Outer body of a motorised right hand and forearm, 50 a year. Datum: centre of the forearm's open end; z to the fingers, x to the thumb, palm at -y.
- Four finger units enter from above. Knuckles: (-35, -6, 264.5), (-16, -6, 270.5), (5.5, -6, 274), (26.5, -6, 271); fanned -10, -6.5, 0.5, 4°, leaning 5° palmward. Each has an 8 mm wide key, its face 21 mm before the knuckle, with M3 threads 26.5 and 34 mm below.
- Thumb's upper pivot: axis through (28, -42, 233), its top leaning 24° palmward; the M3 thread starts 3.8 mm down the axis. The thumb swings on it from -25 to 50°, through a cut-out in the palm.
- Thumb support: bar 7.6 mm high at z 178, x -18 to 8, back face y 3; M3 threads at x -12 and 3.
- Rack: M3 screws at (25, -3), (-12.5, -27), (-29.5, 11.5), z 69.
- Back cover: opening x -8 ± 24.3, z 71 to 150; M3 screws at x -24.7 and 8.7, z 112, on seats at y 14.5.
- Socket cup in the mouth, z 14 to 58.
- 10 N on each open finger, 112 mm above its screws.
- Rain enters the palm, not the forearm. Six leads pass between, in an oval rubber grommet at (-8, 7) that fills a 27 x 8 mm hole and grips an edge 3 mm thick.

Each finger can put 10 N × 112 mm = 1.1 N m on its screws, so the palm needs depth there and no joint across it. I make palm and forearm one piece in PA12, by nylon powder printing, upright, then sanded and painted; no mould would pay at 50 a year.

The wall is 2 mm in the forearm and 2.2 mm in the palm. Behind the finger screws the wall thickens into a beam about 7 mm deep and 20 mm high, from side to side. Grooves 8.4 mm wide take the keys, and counterbores sink the screw heads.

A horn from the palm's face carries the thumb's upper pivot. Two bosses from the back wall hold a channel for the support's bar, so the bar locates itself before its screws go in.

A 1.4 mm wall at z 154 parts the wet palm from the forearm. Its raised collar passes the leads, and two 4 mm holes let water out behind. The cover sits on a ledge with room for a foam strip.

CAD program (FreeCAD, mm):

```python
"""Shell. Palm and forearm in one piece, open at both ends, with the cut-out and the horn for the thumb."""

import math
import FreeCAD as App
import Part
from FreeCAD import Vector

GAP = 0.3
LEAD_IN = 0.3
LUG = 4
CLEAR_D = 3.2
HEAD_ROOM = 6.2
INSERT_D, INSERT_L, INSERT_HOLE = 4, LUG, 6.5  # M3 heat-set insert and its blind hole
SHORT = 4
PROUD = 0.2
HAND_TILT = 5  # the fingers lean toward the palm side
KNUCKLES = {"little": (-35, -6, 264.5, -10), "ring": (-16, -6, 270.5, -6.5), "middle": (5.5, -6, 274, 0.5), "index": (26.5, -6, 271, 4)}
BASE_FRONT = -19
KEY_W, KEY_H, KEY_Z, KEY_PLAY = 8, 2, (-38, -22.5), 0.2  # locates the base in the palm
PALM_SCREWS, PALM_SEAT, PALM_SCREW_L = (-26.5, -34), -23, 6
SWING_AT = (28, -42, 233)
SWING_TILT = 24
SUPPORT_SCREWS, SUPPORT_Z, SUPPORT_FACE, SUPPORT_SCREW_L = (-12, 3), 178, 3, 14  # from the back of the hand
TENON_X, TENON_H, TENON_PLAY, CHANNEL_LIP, CHANNEL_WALL = (-18, 8), 7.6, 0.1, 2.5, 2  # the support's tenon slides into a channel in the shell, up to its end
WALL, PALM_WALL, RIM_ROUND = 2, 2.2, 0.8  # the forearm's wall, and that of the palm, which carries the digits
SHELL = [(0, -43.5, 43, -42.5, 42.5, 2), (17, -42.5, 42, -41.5, 41, 2), (36, -41.7, 39.2, -39.5, 38.5, 2), (75, -40.2, 31.5, -35.5, 32, 2), (114, -39, 24.3, -31, 25.5, 2),
         (134, -38.3, 21.5, -30, 22.5, 2.1), (150, -37.7, 21, -30.5, 20, 2.2), (166, -38, 23, -34, 18.5, (2.3, 2.3, 2.4, 2.3)), (183, -39.5, 31.5, -36.5, 17.5, (2.5, 2.6, 2.6, 2.4)),
         (200, -40.5, 41, -33.5, 17, (2.9, 3.1, 2.8, 2.6)), (218, -41, 40.5, -30.5, 17, (3.8, 4, 3.6, 3.4)), (236, -42.3, 38.5, -30, 17.5, (4.8, 4.8, 4.4, 4.4)), (252, -43.5, 37.5, -30, 17.5, (5, 4.8, 4.4, 4.6)),
         (270, -44.5, 37.5, -30, 17.5, (5, 4.8, 4.4, 4.6))]
TOP_EDGE, TOP_RISE = [(-52, 235.5), (-41, 238.5), (-27, 245), (-11, 251), (7, 254), (20, 254), (31, 251), (46, 241)], 12  # x, z at the palm's face; degrees up to the back
WINDOW_FRONT = [(60, 217, 0), (24.5, 219, 4), (23, 227.5, 4), (15, 233, 13), (3, 231.5, 12), (-3.6, 224, 15), (-8.8, 208, 4), (-3.3, 191, 30), (1.4, 181.5, 30), (7.6, 173, 20), (15, 167.5, 5), (60, 167.5, 0)]
WINDOW_SIDE = [(-60, 240, 0), (-18, 240, 0), (-16, 219, 12), (-10, 211, 12), (-9, 194, 9), (8, 187, 6), (8, 171, 5), (-22, 166, 0), (-60, 160, 0)]
HORN, HORN_R, HORN_H = [(24, 9, 33, 219.5, 238, 3), (28.5, 12.5, 33.5, 220, 235, 2.8), (32, 18, 33.2, 220.5, 232.4, 2.6), (35.5, 22.5, 32.4, 221.5, 230.4, 2.6), (38.5, 24.4, 31.6, 222.5, 228.8, 2.6)], 4.2, 8.5
PAD_W, PAD_Z = 21, (KEY_Z[0] - 2, -20)  # the pads behind the palm screws run together into one beam from side wall to side wall, which bears the fingers' twist
BOSS_D = 9  # bosses for inserts and screws
WRIST_Z, WRIST_T, DRAINS, DRAIN_D = 154, 1.4, (-25, 9), 4
GROMMET_Y = 7
GROMMET = (27, 8)
GROMMET_GRIP = 3
GROMMET_LIP = 1.2
FOAM_T, FOAM_SQUEEZE = 2, 0.6  # the closed-cell strip under the cover: its free thickness, and how far the cover squeezes it
RACK_X = -8
BULKHEAD_Z = (65, 69)
RACK_SCREWS = [(25, -3), (-12.5, -27), (-29.5, 11.5)]
COVER_W, COVER_Z, COVER_R = 48.6, (71, 150), (7, 14)  # the opening in the back of the forearm, and its lower and upper corners
LEDGE_W, LEDGE_T = 3, 1.4  # carries the cover's gasket
LEDGE_FOOT = (11.5, 2)  # y of the ledge's flat underside at its lower and upper end: it follows the forearm's taper, so the ledge ends blunt
COVER_SCREWS = 33.4
COVER_SCREW_Z = 112
COVER_SEAT = 14.5
X_AXIS, Y_AXIS, Z_AXIS = Vector(1, 0, 0), Vector(0, 1, 0), Vector(0, 0, 1)
XY = App.Placement()
XZ = App.Placement(Vector(0, 0, 0), X_AXIS, 90)
YZ = App.Placement(Vector(0, 0, 0), Vector(1, 1, 1), 120)
FINGER_AT = {name: App.Placement(Vector(x, y, z), App.Rotation(X_AXIS, HAND_TILT) * App.Rotation(Y_AXIS, fan)) for name, (x, y, z, fan) in KNUCKLES.items()}
SWING_FRAME = App.Placement(Vector(*SWING_AT), X_AXIS, SWING_TILT)
GROMMET_FRAME = App.Placement(Vector(RACK_X, GROMMET_Y, WRIST_Z), App.Rotation())


def flowing(rows, count):
    """Rows at even steps, on smooth curves through the given ones that never overshoot them."""
    rows = [(*r[:5], *(r[5] if isinstance(r[5], tuple) else [r[5]] * 4)) for r in rows]
    steps = [math.hypot(b[0] - a[0], max(abs(v - u) for u, v in zip(a[1:5], b[1:5]))) for a, b in zip(rows, rows[1:])]
    rates = [[(v - u) / h for u, v in zip(a, b)] for a, b, h in zip(rows, rows[1:], steps)]
    slopes = [rates[0], *([2 * p * q / (p + q) if p * q > 0 else 0 for p, q in zip(a, b)] for a, b in zip(rates, rates[1:])), rates[-1]]
    out = []
    for i in range(count):
        s, k = i * sum(steps) / (count - 1), 0
        while k < len(steps) - 1 and s > steps[k]:
            s, k = s - steps[k], k + 1
        t, h = s / steps[k], steps[k]
        out.append([(1 + 2 * t) * (1 - t) ** 2 * a + t * (1 - t) ** 2 * h * p + t * t * (3 - 2 * t) * b + t * t * (t - 1) * h * q for a, b, p, q in zip(rows[k], rows[k + 1], slopes[k], slopes[k + 1])])
    return out


def round_points(row, count):
    """Points round the section of one row, from the middle of its back."""
    z, x0, x1, y0, y1, *fullness = row
    points = []
    for k in range(count):
        turn = (90 + 360 * k / count) % 360
        c, s, n = math.cos(math.radians(turn)), math.sin(math.radians(turn)), fullness[int(turn // 90)]
        r = (abs(c) ** n + abs(s) ** n) ** (-1 / n)
        points.append(Vector((x0 + x1) / 2 + (x1 - x0) / 2 * r * c, (y0 + y1) / 2 + (y1 - y0) / 2 * r * s, z))
    return points


def closed(points):
    curve = Part.BSplineCurve()
    curve.interpolate(Points=points, PeriodicFlag=True, Parameters=[float(k) for k in range(len(points) + 1)])
    return Part.Wire([curve.toShape()])


def sculpted(rows, count=14, points=20, wall=0, start=0):
    """A smooth solid along z through its rows; with a wall, the room inside it. Its seam runs through the points numbered start."""
    rings = [round_points(row, points) for row in flowing(rows, count)]
    if wall:
        inner = []
        for i, ring in enumerate(rings):
            below, above = rings[max(i - 1, 0)], rings[min(i + 1, count - 1)]
            normals = [(ring[(k + 1) % points] - ring[k - 1]).cross(above[k] - below[k]).normalize() for k in range(points)]
            past = Vector(0, 0, (i == count - 1) - (i == 0))
            inner.append([p - Vector(n.x, n.y, 0) * (wall / (n.x ** 2 + n.y ** 2)) + past for p, n in zip(ring, normals)])
        rings = inner
    return Part.makeLoft([closed(ring[start:] + ring[:start]) for ring in rings], True, False, False, 8)


def outline(points):
    """A polygon."""
    corners = [Vector(u, v, 0) for u, v in points]
    return Part.Face(Part.makePolygon([*corners, corners[0]]))


def rounded(corners):
    """A polygon through corners (u, v, radius)."""
    points = [Vector(u, v, 0) for u, v, radius in corners]
    count = len(points)
    bends = []
    for i, p in enumerate(points):
        radius = corners[i][2]
        back, on = (points[i - 1] - p).normalize(), (points[(i + 1) % count] - p).normalize()
        half = back.getAngle(on) / 2
        reach = radius / math.tan(half)
        middle = p + (back + on).normalize() * (radius / math.sin(half) - radius)
        bends.append((p + back * reach, middle, p + on * reach))
    edges = []
    for i, (first, middle, last) in enumerate(bends):
        if corners[i][2]:
            edges.append(Part.Arc(first, middle, last).toShape())
        edges.append(Part.LineSegment(last, bends[(i + 1) % count][0]).toShape())
    return Part.Face(Part.Wire(edges))


def strut(one, other):
    """Two discs (centre, radius), joined by their tangents."""
    (a, ra), (b, rb) = one, other
    way, spread = math.atan2(b[1] - a[1], b[0] - a[0]), math.acos((ra - rb) / math.dist(a, b))

    def rim(c, r, turn):
        return Vector(c[0] + r * math.cos(way + turn), c[1] + r * math.sin(way + turn), 0)

    return Part.Face(Part.Wire([
        Part.Arc(rim(a, ra, spread), rim(a, ra, math.pi), rim(a, ra, -spread)).toShape(),
        Part.LineSegment(rim(a, ra, -spread), rim(b, rb, -spread)).toShape(),
        Part.Arc(rim(b, rb, -spread), rim(b, rb, 0), rim(b, rb, spread)).toShape(),
        Part.LineSegment(rim(b, rb, spread), rim(a, ra, spread)).toShape(),
    ]))


def plate(face, x0, x1, plane=XY):
    """A profile drawn out from x0 to x1 along the normal of its plane."""
    return face.translated(Vector(0, 0, x0)).extrude(Vector(0, 0, x1 - x0)).transformed(plane.toMatrix())


def block(x, y, z):
    """A box between two values of x, y and z."""
    return Part.makeBox(x[1] - x[0], y[1] - y[0], z[1] - z[0], Vector(x[0], y[0], z[0]))


def turned(points):
    """A solid of revolution round z, through points (radius, z)."""
    corners = [Vector(r, 0, z) for r, z in points]
    return Part.Face(Part.makePolygon([*corners, corners[0]])).revolve(Vector(0, 0, 0), Z_AXIS, 360)


def hole(place, d, depth, through=True):
    """A hole from a place along its z, with a lead-in at each mouth."""
    r, edge = d / 2, LEAD_IN
    end = [(r, depth - edge), (r + edge, depth), (0, depth)] if through else [(r, depth), (0, depth)]
    return turned([(0, 0), (r + edge, 0), (r, edge), *end]).transformed(place.toMatrix())


def counterbore(place, grip, room=HEAD_ROOM):
    """A screw's clearance hole from its seat along the place's z, and the room for its head."""
    profile = [(0, -10), (room / 2, -10), (room / 2, 0), (CLEAR_D / 2 + 0.1, 0), (CLEAR_D / 2 + 0.1, grip + 0.2), (0, grip + 0.2)]
    return turned(profile).transformed(place.toMatrix())


def palm_screw(z, y):
    """The place on a palm screw's axis at y, its z pointing into the hand."""
    return App.Placement(Vector(0, y, z), X_AXIS, -90)


def support_screw(x, y):
    """The place on a support screw's axis at y, its z pointing into the hand."""
    return App.Placement(Vector(x, y, SUPPORT_Z), X_AXIS, 90)


def skin(wall=0, seam_in_front=False):
    return sculpted(SHELL, 30, 56, wall, 28 if seam_in_front else 0)


def cover_screws():
    return [(RACK_X + side * COVER_SCREWS / 2, COVER_SCREW_Z) for side in (-1, 1)]


def from_back(face, y0, y1):
    """An outline in x and z, drawn out from y0 to y1."""
    return plate(face, -y1, -y0, XZ)


def cover_outline(inset=0, front=5):
    w, z0, z1, (low, high) = COVER_W / 2 - inset, COVER_Z[0] + inset, COVER_Z[1] - inset, (r - inset for r in COVER_R)
    return from_back(rounded([(RACK_X - w, z0, low), (RACK_X + w, z0, low), (RACK_X + w, z1, high), (RACK_X - w, z1, high)]), front, 50)


def grommet_outline(grow, z0, z1):
    end, r = (GROMMET[0] - GROMMET[1]) / 2, GROMMET[1] / 2 + grow
    return plate(strut(((-end, 0), r), ((end, 0), r)), z0, z1).transformed(GROMMET_FRAME.toMatrix())


# bosses for the rack, lugs and a ledge for the service cover
lugs = [plate(strut((at, BOSS_D / 2 - 0.5), ((at[0] * 1.3, at[1] * 1.3), BOSS_D / 2 + 1)), BULKHEAD_Z[1], BULKHEAD_Z[1] + 8.5) for at in RACK_SCREWS]
lugs += [from_back(strut(((x, z), BOSS_D / 2 - 0.5), ((2 * x - RACK_X, z), BOSS_D / 2 + 1.5)), COVER_SEAT - LUG - GAP, COVER_SEAT) for x, z in cover_screws()]
gasket_bed = WALL + FOAM_T - FOAM_SQUEEZE
low, high = COVER_Z[0] - 2 * LEDGE_T, COVER_Z[1] + 2 * LEDGE_T
foot = plate(outline([(LEDGE_FOOT[0], low), (LEDGE_FOOT[1], high), (-5, high), (-5, low)]), RACK_X - COVER_W, RACK_X + COVER_W, YZ)
ledge = cover_outline(-LEDGE_T, 0).cut(foot)
ledge = ledge.cut(skin(gasket_bed + LEDGE_T, seam_in_front=True))
ledge = ledge.cut(cover_outline(LEDGE_W))
recess = cover_outline().cut(skin(gasket_bed, seam_in_front=True))

# two bosses from the back wall carry the channel for the thumb support
(left, right), slot = TENON_X, TENON_H / 2 + TENON_PLAY
channel = block((left - CHANNEL_WALL, right), (SUPPORT_FACE - CHANNEL_LIP, SUPPORT_FACE + CHANNEL_WALL + 0.5), (SUPPORT_Z - slot - CHANNEL_WALL, SUPPORT_Z + slot + CHANNEL_WALL))
side = [(left - TENON_PLAY, slot), (right - 1, slot), (right + 1, slot + 1.5), (right + 1, -slot - 1.5), (right - 1, -slot), (left - TENON_PLAY, -slot)]
channel = channel.cut(from_back(outline([(x, SUPPORT_Z + z) for x, z in side]), -5, SUPPORT_FACE))
channel = channel.fuse([Part.makeCylinder(BOSS_D / 2, 30, Vector(x, SUPPORT_FACE + 1, SUPPORT_Z), Y_AXIS) for x in SUPPORT_SCREWS])
channel = channel.common(skin(PALM_WALL / 2))  # the bosses end within the wall

# the rooms in the forearm and the palm
forearm = skin(WALL).common(block((-60, 60), (-60, 60), (-5, WRIST_Z)))
forearm = forearm.cut(ledge)
forearm = forearm.cut(lugs)
palm = skin(PALM_WALL).common(block((-60, 60), (-60, 60), (WRIST_Z + WRIST_T, 280)))
for frame in FINGER_AT.values():
    palm = palm.cut(block((-PAD_W / 2, PAD_W / 2), (-40, BASE_FRONT - GAP), PAD_Z).transformed(frame.toMatrix()))
palm = palm.cut(grommet_outline(GROMMET_LIP + 0.4, 1, GROMMET_GRIP))
window = from_back(rounded(WINDOW_FRONT), -70, 20).common(plate(rounded(WINDOW_SIDE), -20, 70, YZ))

part = skin().fuse(sculpted(HORN, 8, start=7).rotated(Vector(0, 0, 0), X_AXIS, 90))
part = part.cut([forearm, palm])
part = part.makeFillet(RIM_ROUND, [e for e in part.Edges if e.CenterOfMass.z < 0.01])
part = part.cut(grommet_outline(0, -1, GROMMET_GRIP + 1))
part = part.cut([Part.makeCylinder(DRAIN_D / 2, 30 - GROMMET_Y - 2, Vector(x, GROMMET_Y + 2, WRIST_Z + WRIST_T + DRAIN_D / 2 - GAP), Y_AXIS) for x in DRAINS])

# the arched top edge
face_y = SHELL[-1][3]
arch = [Vector(x, face_y, z) for x, z in TOP_EDGE]
curve = Part.BSplineCurve()
curve.interpolate(arch)
above = Part.makePolygon([arch[-1], Vector(arch[-1].x, face_y, 290), Vector(arch[0].x, face_y, 290), arch[0]])
rise = Vector(0, 1, math.tan(math.radians(TOP_RISE)))
part = part.cut(Part.Face(Part.Wire([curve.toShape(), *above.Edges])).translated(rise * -60).extrude(rise * 120))
part = part.cut(window)
part = part.fuse(channel)

# barrel for the thumb's upper pivot, its seam turned into the horn
top = PROUD - SHORT
barrel = Part.makeCylinder(HORN_R, HORN_H, Vector(0, 0, top - HORN_H)).rotated(Vector(0, 0, 0), Z_AXIS, 90)
part = part.fuse(barrel.transformed(SWING_FRAME.toMatrix()))
part = part.cut(hole(SWING_FRAME * App.Placement(Vector(0, 0, top), X_AXIS, 180), INSERT_D, INSERT_HOLE, False))

# a groove and two counterbored holes for each finger base
for frame in FINGER_AT.values():
    groove = block((-KEY_W / 2 - KEY_PLAY, KEY_W / 2 + KEY_PLAY), (BASE_FRONT - KEY_H, BASE_FRONT + 1), (KEY_Z[0] - GAP, 0))
    part = part.cut(groove.transformed(frame.toMatrix()))
    part = part.cut([counterbore(frame * palm_screw(z, PALM_SEAT), PALM_SCREW_L - INSERT_L) for z in PALM_SCREWS])
part = part.cut([counterbore(support_screw(x, SUPPORT_FACE + SUPPORT_SCREW_L - INSERT_L), SUPPORT_SCREW_L - INSERT_L) for x in SUPPORT_SCREWS])
part = part.cut([hole(App.Placement(Vector(x, y, BULKHEAD_Z[1]), App.Rotation()), INSERT_D, INSERT_HOLE, False) for x, y in RACK_SCREWS])
part = part.cut(recess)
part = part.cut([hole(App.Placement(Vector(x, COVER_SEAT, z), X_AXIS, 90), INSERT_D, LUG + GAP) for x, z in cover_screws()])

result = part
Part.show(result)
```
